Please design the floor that carries a baby's ball-drop toy; its top is also the tray floor that 46 mm balls roll on. Datum: middle of the front edge, y running back.

- Two upright side walls, 12 mm thick, stand on it, centred at x = ±74 from y = 6 to 296. Their lower edges have 2.1 mm pilot holes, 21 mm deep, at y = 30, 145 and 260, for 3 × 30 mm countersunk screws with 6 mm heads.
- Two inner walls have tongues 5 mm thick, 5 mm deep and 90 mm long, with 3 mm root radii. The tongues are centred at x = ±40.7, y = 220.5, and turned 4° so that they spread toward the rear.
- The roof above reaches x = ±87 and y = 302. Pressing its edge with 109 N must not tip the toy.

Three cross panels and a ramp sit flat between the side walls. Pulls of 90 N end here. The toy may be 200 × 340 mm at most. It lies on tables, is chewed and wiped. We need 20,000 a year.

To stop the toy tipping, the base has to reach as far as the roof, so it is 174 mm wide and 302 mm long. I rout it from 12 mm birch plywood and varnish it. That thickness leaves 6.5 mm under the 5.5 mm deep housings for the inner walls.

The housings are 5.2 mm wide, a 0.1 mm glue line on each side of the tongue. Their full width runs for 96 mm, which clears the tongue and its two root radii, and the round ends come straight from the cutter.

Six 3.4 mm clearance holes match the pilots. Their 7 mm countersinks let the 6 mm heads sink 0.5 mm, so they can't scratch a table, and 18.5 mm of each screw is left for the wall. Top and bottom edges are rounded to 1.5 mm and the corners to 6 mm, for small hands and mouths.

The model, in CadQuery:

```python
"""Base."""

from math import cos, radians, sin, tan
import cadquery as cq

THICK = 12
THIN = 6
EDGE_R = 1.5
TONGUE_T, TONGUE_L = 5, 5  # rebated to this thickness, so that the fit is the same on any sheet
GLUE_LINE, GLUE_ROOM = 0.1, 0.5  # beside a tongue, and beyond its tip so that the shoulder closes
SHOULDER_R = 3  # root of a stopped tongue
WIDTH, CORNER_R = 174, 6
LENGTH = 302
INNER_WIDTH = 136
DOOR_Y = 155
ARCH_W = 68
BACK_Y = 280
SPLAY = 4
GUIDE_TONGUE = 90
SCREW_YS = (30, 145, 260)
CLEARANCE_D = 3.4
SINK_D = 7
HOUSING_W, HOUSING_DEPTH = TONGUE_T + 2 * GLUE_LINE, TONGUE_L + GLUE_ROOM
WALL_X = (INNER_WIDTH + THICK) / 2
RAMP_Y = DOOR_Y + THIN
SCREWS = [(x, y) for x in (-WALL_X, WALL_X) for y in SCREW_YS]


def chute_x(y):
    """Half the width between the guides."""
    return ARCH_W / 2 + (y - RAMP_Y) * tan(radians(SPLAY))


GUIDE_Y = (RAMP_Y + BACK_Y + THIN * sin(radians(SPLAY))) / 2
HOUSING_X = chute_x(GUIDE_Y) + TONGUE_T / 2 * cos(radians(SPLAY))
HOUSING_Y = GUIDE_Y - TONGUE_T / 2 * sin(radians(SPLAY))
HOUSING_L = GUIDE_TONGUE + 2 * SHOULDER_R + HOUSING_W

base = (
    cq.Workplane("XY")
    .box(WIDTH, LENGTH, THICK, centered=(True, False, False))
    .edges("|Z")
    .fillet(CORNER_R)
    .faces("|Z")
    .edges()
    .fillet(EDGE_R)
)

for side in (-1, 1):
    housing = (
        cq.Workplane("XY", origin=(side * HOUSING_X, HOUSING_Y, THICK))
        .slot2D(HOUSING_L, HOUSING_W, 90 - side * SPLAY)
        .extrude(-HOUSING_DEPTH)
    )
    base = base.cut(housing)

# screws enter from below; the YX plane faces down
base = (
    base.copyWorkplane(cq.Workplane("YX"))
    .pushPoints([(y, x) for x, y in SCREWS])
    .cskHole(CLEARANCE_D, SINK_D, 90)
)

result = base
```
